Background: an upright accumulator on a die casting machine has a nitrogen bottle on either side. The bottles hang from a bridge at the top, and each shot jolts them. A band, made of two of these pieces, ties all three together lower down.

Requirements, from the accumulator's axis:
- The accumulator is 219 mm across.
- The bottles are 203 mm across, with their axes 275 mm to the left and right, all in one plane.
- Each bottle weighs 40 kg. The bridge, 488 mm higher, carries the weight; the band only stops the swinging.
- It must go on from front and back after the bottles are hung, and come off to change one.
- Painted surfaces, oil mist, foundry heat.
- 120 pieces a year.

Each piece is half of the band and covers one side of all three cylinders. It is laser cut from 3 mm S235 as a strip 32 mm wide, then rolled and bent; no tool has to be made for it.

The three arcs follow the cylinders' own radii, 101.5, 109.5 and 101.5 mm. Each arc touches over 158 degrees and runs out in straight legs that flare by 11 degrees, so the half pushes straight on from the side.

Between the cylinders, and beyond the bottles, the strip lies flat 2 mm from the middle plane. The two halves therefore have 4 mm to draw up. Four 9 mm holes take M8 screws: two in the middle of the 64 mm gaps between accumulator and bottles, and two in the ears, 25 mm outside the bottles. Every bottle thus has a screw on either side.

The band needs those 4 mm to grip. A steel bottle can be 1% thin, here 2 mm; with only 0.2 mm to draw up, the flats would meet while it still had 1.8 mm of play. The 4 mm leave 2 mm for errors in rolling and bending. The M8 screws are 20 mm long, since the gap, two strips and a 6.8 mm nut take up 17 mm.

The model, in OpenSCAD:

```openscad
// Fast strap.

$fn = 360;

T3 = 3.04;
SIDES = [-1, 1];  // left and right of the accumulator
CLEAR_8 = 9;  // ISO 273
FAST_D = 219;
FAST_Y = 275;
FAST_BOTTLE = 203;
STRAP_GAP = 2;  // from the flats to the middle plane, so that thin bottles are gripped too

width = 32;
splay = 11;
inside = 1.25 * T3;  // inside radius of the bends
ear = FAST_Y + FAST_BOTTLE / 2 + 40;
rounds = [[-FAST_Y, FAST_BOTTLE / 2], [0, FAST_D / 2], [FAST_Y, FAST_BOTTLE / 2]];
strap_screws = [
    FAST_Y + FAST_BOTTLE / 2 + 25,
    (FAST_D / 2 + FAST_Y - FAST_BOTTLE / 2) / 2
];
eps = 0.01;

// A bottle with the splayed flanks that run off it at a tangent.
module bulge(r) {
    hull() {
        circle(r);
        polygon([[0, -r / cos(splay)], [r, 0], [0, r / cos(splay)]]);
    }
}

// All that lies behind the band, with its inner corners rounded.
module core() {
    offset(r = -(inside + T3)) offset(delta = inside + T3) {
        translate([-FAST_D, -ear - 50])
            square([FAST_D + STRAP_GAP, 2 * (ear + 50)]);
        for (row = rounds)
            translate([0, row[0]]) bulge(row[1]);
    }
}

// The section of the folded sheet.
module folded() {
    intersection() {
        difference() {
            offset(delta = T3) core();
            core();
        }
        translate([0, -ear]) square([FAST_D, 2 * ear]);
    }
}

// Half of the band that ties the bottles to the accumulator.
module bottle_strap() {
    difference() {
        linear_extrude(height = width, center = true) folded();
        for (s = SIDES, y = strap_screws)
            translate([-eps, s * y, 0])
                rotate([0, 90, 0])
                    cylinder(d = CLEAR_8, h = STRAP_GAP + T3 + 2 * eps);
    }
}

bottle_strap();
```
